A display robot has a dark front panel across its shoulders, with a notch in the middle for the head. This lighter accent piece continues the line of the right pillar up and over the shoulder to the notch. x is from the centre line, z from the floor.

- Pillar below: x = 199 to 227, ending at z = 1,008, its front 5 mm ahead of the panel. The trim mustn't stand further forward.
- Panel edge to follow: up x = 224.5 from 1,008 to 1,059 (corner radius 24), at 30 degrees up to (122, 1,118) (radius 7), then down to (88, 1,026) (radius 32).
- Locating holes in the 3 mm panel: 3.2 mm, at (135, 1,085) and (211, 1,030).
- A radio aerial sits behind the panel at (160, 1,055).
- Hands brush over it. 2,000 a year.

The aerial behind it rules out metal and metallic paint, so the trim is moulded in ABS of the right grey and left bare. It is a flat pad 3 mm thick, 2 mm short of the pillar's front.

Its outer edge follows the panel's. The lower edge starts at x = 199, in line with the pillar's inner side, rises to 1,041 mm and then sweeps under the shoulder to the notch. Radii of 12 and 40 mm ease its two bends.

The trim ends at x = 95, where it is still over 4 mm wide. Run on to x = 70, the lower edge would pass the notch's 32 mm corner at only 0.8 mm, near x = 81. That neck would snap in handling, and where the tip is under 3 mm wide its two rounded edges would meet in a sharp ridge. The end's lower corner would be a 62 degree point, so it is rounded to 4 mm.

The front edges are rounded to 1.5 mm for the hands that brush over them. The foot stays square, because it butts against the pillar.

Two pegs on the back fix the place while the adhesive sets. They are 2.9 mm at the tip, go into the 3.2 mm holes and are 3 mm long, so they end flush with the panel's rear.

CAD program (FreeCAD, mm):

```python
"""Right shoulder trim."""

import math
import FreeCAD as App
import Part
from FreeCAD import Vector

WALL = 3
DRAFT = 1
WIDTH = 500
HEIGHT = 1320
PILLAR_IN = 199
PILLAR_OUT = 227
FACE_Y = -45
ARCH_Z = 1008
TOP_Z = 1117
SHOULDER_X, SHOULDER_SLOPE = 128, 30
NOTCH_Z, NOTCH_FOOT, NOTCH_MOUTH, NOTCH_R = 1026, 88, 122, 32
BROW = [(PILLAR_IN, ARCH_Z), (PILLAR_IN, 1041), (122, 1051), (95, 1036.5)]  # lower edge of a shoulder trim; ends while the tip is over 4 wide
TRIM_EDGE = 1.5
TRIM_PEGS = [(135, 1085), (211, 1030)]


def tan(degrees):
    return math.tan(math.radians(degrees))


def outline(points, y):
    """A polygon through (x, z) or (x, z, corner radius)."""
    corners = [Vector(p[0], y, p[1]) for p in points]
    edges = []
    ends = []
    for i, p in enumerate(points):
        corner = corners[i]
        if len(p) > 2 and p[2]:
            r = p[2]
            a = (corners[i - 1] - corner).normalize()
            b = (corners[(i + 1) % len(corners)] - corner).normalize()
            half = a.getAngle(b) / 2
            start = corner + a * (r / math.tan(half))
            end = corner + b * (r / math.tan(half))
            middle = corner + (a + b).normalize() * (r / math.sin(half) - r)
            ends.append((start, end, Part.Arc(start, middle, end).toShape()))
        else:
            ends.append((corner, corner, None))
    for i, (start, end, arc) in enumerate(ends):
        if arc:
            edges.append(arc)
        edges.append(Part.LineSegment(end, ends[(i + 1) % len(ends)][0]).toShape())
    return Part.Face(Part.Wire(edges))


def both_sides(half):
    return half + [(-p[0], *p[1:]) for p in half[::-1]]


def cones(y, points, diameter, height, draft=DRAFT):
    """Drafted posts that stand on the plane with their small end."""
    r = diameter / 2
    return [Part.makeCone(r, r + height * tan(draft), height, Vector(x, y, z), Vector(0, -1, 0)) for x, z in points]


def shoulder_z(x):
    return TOP_Z - (abs(x) - SHOULDER_X) * tan(SHOULDER_SLOPE)


def fascia():
    """The dark front of the shoulders, with the notch for the head."""
    side = PILLAR_OUT - 2.5
    return [(side, ARCH_Z), (side, shoulder_z(side) - 2.5, 24), (NOTCH_MOUTH, shoulder_z(NOTCH_MOUTH) - 2.5, 7), (NOTCH_FOOT, NOTCH_Z, NOTCH_R)]


def trim_pad(points):
    pad = outline(points, FACE_Y).extrude(Vector(0, -WALL, 0))
    front = [e for e in pad.Edges if abs(e.CenterOfMass.y - (FACE_Y - WALL)) < 1e-4 and e.CenterOfMass.z > ARCH_Z + 1]
    return pad.makeFillet(TRIM_EDGE, front)


def make_right_shoulder_trim():
    part = trim_pad(both_sides(fascia()))
    part = part.common(trim_pad([BROW[0], (*BROW[1], 12), (*BROW[2], 40), (*BROW[3], 4), (BROW[3][0], HEIGHT), (WIDTH, HEIGHT), (WIDTH, ARCH_Z)]))
    return part.fuse(cones(FACE_Y + WALL, TRIM_PEGS, 2.9, WALL)).removeSplitter()


result = make_right_shoulder_trim()
Part.show(result)
```
